- Carries a knee motor's torque down the outside of the left lower leg to a shin cuff and a calf shell.
- Datum: the knee axis at the motor unit's inner face; distances inboard, back and down.
- Output flange: face 3.5 inboard; pilot 10 mm, six M3 on a 32 circle, the first 30 degrees from straight up; two 3 mm dowels at radius 10.5, 60 degrees either side of straight up.
- Fixed stop: a buffered lug at radius 27, ending 21.5 degrees either side of straight up. The strut must meet it at straight and at 120 degrees.
- Cuff: lies on the strut's inner face; M4 at 70 down and 4 forward, 84.5 down and 2.5 back, 101 down and 9 back.
- Calf shell: seat centred 217 down, 33 back, 35.5 inboard, leaning 8 degrees, lower end inboard; three M4 from outside, two 8 forward of its centre and 11 above and below, one 8.5 back.
- Loads: 18 N m; 367 N at the cuff (82 down); 233 N at the calf (206 down, 94.5 inboard).
- Behind the bent knee a finger needs 25 mm.
- Outdoors; 1,000 a year.

The calf's force acts far inboard, so below the cuff this bar is twisted more than bent. At its waist there, about 18 × 6 mm, the twist is 233 N × 69 mm = 16 N m and the shear 16,000 / (0.267 × 18 × 6²) = 93 MPa. 7075 plate bears that with room to spare.

Laser cutting needs no tool at this volume. The two bends that carry the bar inboard are rolled at a radius of 48, eight thicknesses, because this alloy cracks in tight bends.

- **Neck:** it leaves the hub 38 degrees forward, to clear the space behind the bent knee. It is 17 wide; 22.3 N m of bending there gives 77 MPa.
- **Width:** at the cuff, where three tapped holes weaken it, it grows from 23 at the highest hole to 28 at the lowest; it is 25 at the calf.
- **Head:** two horns reach radius 30.5 and meet the stop with 18 / 0.027 = 667 N.
- **Hub screws:** six M3 at about 2 kN hold 29 N m by friction; the dowels have 0.1 of play and catch any slip.

The model, in build123d:

```python
"""Left shank strut. Origin: the knee axis at the motor unit's inner face; X outward, Y back, Z up.
The pod is the motor unit; in its frame x is up, y forward and z outward."""

from functools import cache
from math import atan2, cos, degrees, hypot, radians, sin, tan
from build123d import *

LEFT, RIGHT = 1, -1
FLEXION = 120
OUTPUT_R, OUTPUT_ANGLES, DOWEL_R, DOWEL_ANGLES, DOWEL_HOLE, PILOT_D = 16, range(30, 360, 60), 10.5, (60, 300), 3.1, 10
FLANGE_T = 3.5
BUFFER_SPAN = 21.5
STRUT_T = 4
SHANK_T = 6
ROLL = 8
CAP_R = 33
THIGH_BEND = 68
THIGH_SLOPE = 9
SHANK_X, SHANK_FACE, SHANK_SLOPE = -FLANGE_T - SHANK_T / 2, -FLANGE_T - SHANK_T, 8
SHANK_BENDS = [(SHANK_X, -128), (-24.5, -160)]
HEAD_R, HORN_R, HORN_SPAN = 21, 30.5, 22  # the shank strut's head, and its two horns that meet the stop
SCALLOP_D, SCALLOP_R, SCALLOP_ANGLES = 8.5, 18.5, (0, 60, 240, 300)  # lightening between its screws
NECK_ANGLE, NECK_L, NECK_W = 38, 42, 17  # it leaves the hub forward, so that the bent knee leaves 25 for a finger behind the pod
SHANK_SPINE = [(2, -103, 28), (26, -168, 18), (33, -204, 25), (33, -235, 25)]  # y, z and width: widest where cuff and calf twist it most
THIGH = dict(centre=(-80, 0, 135), r=71, taper=8, tilt=4, width=50, back=34, rib=9.5, slope=THIGH_SLOPE, strut=STRUT_T, on=(-STRUT_T / 2, THIGH_BEND), tab=32, hook=38)
CALF = dict(centre=(-94.5, 4, -206), r=51, taper=4, tilt=11, width=38, back=30, rib=9, slope=SHANK_SLOPE, strut=SHANK_T, on=SHANK_BENDS[-1], tab=40, hook=36)
BLOCK_Y = 29
RIB_PITCH = 22
BLOCK_SCREWS = ((-8, -RIB_PITCH / 2), (-8, RIB_PITCH / 2), (8.5, 0))
CUFF_R = 66.5
CUFF_CENTRE = (SHANK_FACE - CUFF_R, 2, -82)
CUFF_SCREWS = [(-6, 12), (0.5, -2.5), (7, -19)]  # along the strut's rear edge, where the shin's push lifts the shell


def polar(r, angle):
    return r * cos(radians(angle)), r * sin(radians(angle))


def spots(r, angles, z=0):
    return [(*polar(r, a), z) for a in angles]


def sector(r0, r1, a0, a1, corner=0):
    with BuildSketch() as shape:
        with BuildLine():
            CenterArc((0, 0), r0, a0, a1 - a0)
            CenterArc((0, 0), r1, a0, a1 - a0)
            for a in (a0, a1):
                Line(polar(r0, a), polar(r1, a))
        make_face()
        if corner:
            fillet(shape.vertices(), corner)
    return shape.sketch


def walk(start, heading, moves, thick):
    """Stations (point, heading) along a strip's middle. A move is a length, or (angle, inner radius) turning left."""
    stations = [(Vector(start), heading)]
    for move in moves:
        point, way = stations[-1]
        if isinstance(move, tuple):
            r = (move[1] + thick / 2) * (1 if move[0] > 0 else -1)
            stations.append((point + Vector(polar(r, way + 90)) - Vector(polar(r, way + move[0] + 90)), way + move[0]))
        else:
            stations.append((point + Vector(polar(move, way)), way))
    return stations


def through(points, radius, thick):
    """Start, heading and moves of a strip whose straights meet at these points."""
    ways = [degrees(atan2(b[1] - a[1], b[0] - a[0])) for a, b in zip(points, points[1:])]
    turns = [(b - a + 180) % 360 - 180 for a, b in zip(ways, ways[1:])]
    setback = [0, *((radius + thick / 2) * tan(radians(abs(t) / 2)) for t in turns), 0]
    moves = []
    for k, (a, b) in enumerate(zip(points, points[1:])):
        moves += [hypot(b[0] - a[0], b[1] - a[1]) - setback[k] - setback[k + 1], *[(t, radius) for t in turns[k:k + 1]]]
    return tuple(points[0]), ways[0], moves


def ribbon(start, heading, moves, thick):
    """The edge view of a bent strip."""
    stations = walk(start, heading, moves, thick)
    beside = lambda station, way: station[0] + Vector(polar(way * thick / 2, station[1] + 90))
    edges = [Edge.make_line(beside(s, -1), beside(s, 1)) for s in (stations[0], stations[-1])]
    for a, b, move in zip(stations, stations[1:], moves):
        for way in (-1, 1):
            if isinstance(move, tuple):
                edges.append(Edge.make_three_point_arc(beside(a, way), beside(walk(*a, [(move[0] / 2, move[1])], thick)[1], way), beside(b, way)))
            else:
                edges.append(Edge.make_line(beside(a, way), beside(b, way)))
    return Face(Wire.combine(edges)[0])


def seat_of(band):
    """Where a shell's block meets its strut: out along the strut's normal from the band's centre, and up along the strut."""
    slope, (x, _, z) = radians(band["slope"]), band["centre"]
    return (band["on"][0] - x) * cos(slope) - (band["on"][1] - z) * sin(slope) - band["strut"] / 2, band["r"] * sin(radians(band["slope"] - band["tilt"]))


def seat_plane(band):
    """The strut's inner face at the block's middle: x back, y up, z outward."""
    out, up = seat_of(band)
    return Plane(Pos(band["centre"]) * Rot(0, band["slope"], 0) * Pos(out, BLOCK_Y, up) * Plane.YZ.location)


def strut_path(band):
    end = seat_plane(band).from_local_coords((0, 30 if band is THIGH else -30, band["strut"] / 2))
    points = [(-STRUT_T / 2, 30), band["on"]] if band is THIGH else [(SHANK_X, CAP_R), *SHANK_BENDS]
    return *through([*points, (end.X, end.Z)], ROLL * band["strut"], band["strut"]), band["strut"]


def pod_plane(a):
    """The pod's x and y, on a plane that lies a outward from its inner face."""
    return Plane((a, 0, 0), x_dir=(0, 0, 1), z_dir=(1, 0, 0))


def cuff_screws():
    """In the pod's frame."""
    return [(CUFF_CENTRE[2] + z, -CUFF_CENTRE[1] - y) for y, z in CUFF_SCREWS]


def shank_outline():
    """Seen from the side, in the pod's frame."""
    spine = [Vector(0, 0), Vector(polar(NECK_L, 180 - NECK_ANGLE)), *(Vector(z, -y) for y, z, _ in SHANK_SPINE)]
    ways = [(b - a).normalized() for a, b in zip(spine, spine[1:])]
    mitres = [(a + b).rotate(Axis.Z, 90) / (1 + a.dot(b)) for a, b in zip([ways[0], *ways], [*ways, ways[-1]])]
    rear, front = ([p + mitre * way * w / 2 for p, mitre, w in zip(spine, mitres, (NECK_W, NECK_W, *(w for *_, w in SHANK_SPINE)))] for way in (1, -1))
    with BuildSketch() as outline:
        Polygon(*front, *rear[::-1], align=None)
        for corners, radius in ((rear[1:2], 10), (front[1:2], 10 + NECK_W), (rear[2:-1] + front[2:-1], 60), (rear[-1:], 15), (front[-1:], 5)):
            fillet([outline.vertices().sort_by_distance(p)[0] for p in corners], radius)
        Circle(HEAD_R)
        fillet(outline.vertices().filter_by(lambda v: abs(hypot(v.X, v.Y) - HEAD_R) < 0.01 and v.X < 0), 4)
        for angle in (BUFFER_SPAN, -FLEXION - BUFFER_SPAN - HORN_SPAN):  # the stop's way lies between them, from straight to bent
            add(sector(OUTPUT_R, HORN_R, angle, angle + HORN_SPAN, 1.5))
        fillet([outline.vertices().sort_by_distance(polar(HEAD_R, a))[0] for a in (BUFFER_SPAN, BUFFER_SPAN + HORN_SPAN, -FLEXION - BUFFER_SPAN, -FLEXION - BUFFER_SPAN - HORN_SPAN)], 1.5)
        with Locations(*spots(SCALLOP_R, SCALLOP_ANGLES)):
            Circle(SCALLOP_D / 2, mode=Mode.SUBTRACT)
    return outline.sketch


@cache
def shank_strut():
    with BuildPart() as bar:
        extrude(Plane.XZ * ribbon(*strut_path(CALF)), 60, both=True)
        extrude(pod_plane(0) * shank_outline(), 60, both=True, mode=Mode.INTERSECT)
    with BuildPart() as strut:
        thicken(bar.faces().filter_by(lambda f: f.normal_at().X > 0.6), -SHANK_T)  # its edges are square to the plate
        with Locations(pod_plane(SHANK_FACE).location):
            with Locations(*[Pos(p) * Rot(180, 0, 0) for p in spots(OUTPUT_R, OUTPUT_ANGLES)]):
                CounterSinkHole(1.7, 3.36, SHANK_T, 90)
        with BuildSketch(pod_plane(SHANK_FACE)):
            Circle(PILOT_D / 2)
            with Locations(*spots(DOWEL_R, DOWEL_ANGLES)):
                Circle(DOWEL_HOLE / 2)
            with Locations(*cuff_screws()):
                Circle(2)
        extrude(amount=SHANK_T, mode=Mode.SUBTRACT)
        with BuildSketch(seat_plane(CALF)):
            with Locations(*BLOCK_SCREWS):
                Circle(2.25)
        extrude(amount=SHANK_T, mode=Mode.SUBTRACT)
    return strut.part


part = shank_strut()
side = LEFT

with BuildPart() as piece:
    add(part)
    if side == RIGHT:
        mirror(about=Plane.YZ, mode=Mode.REPLACE)

result = piece.part
```
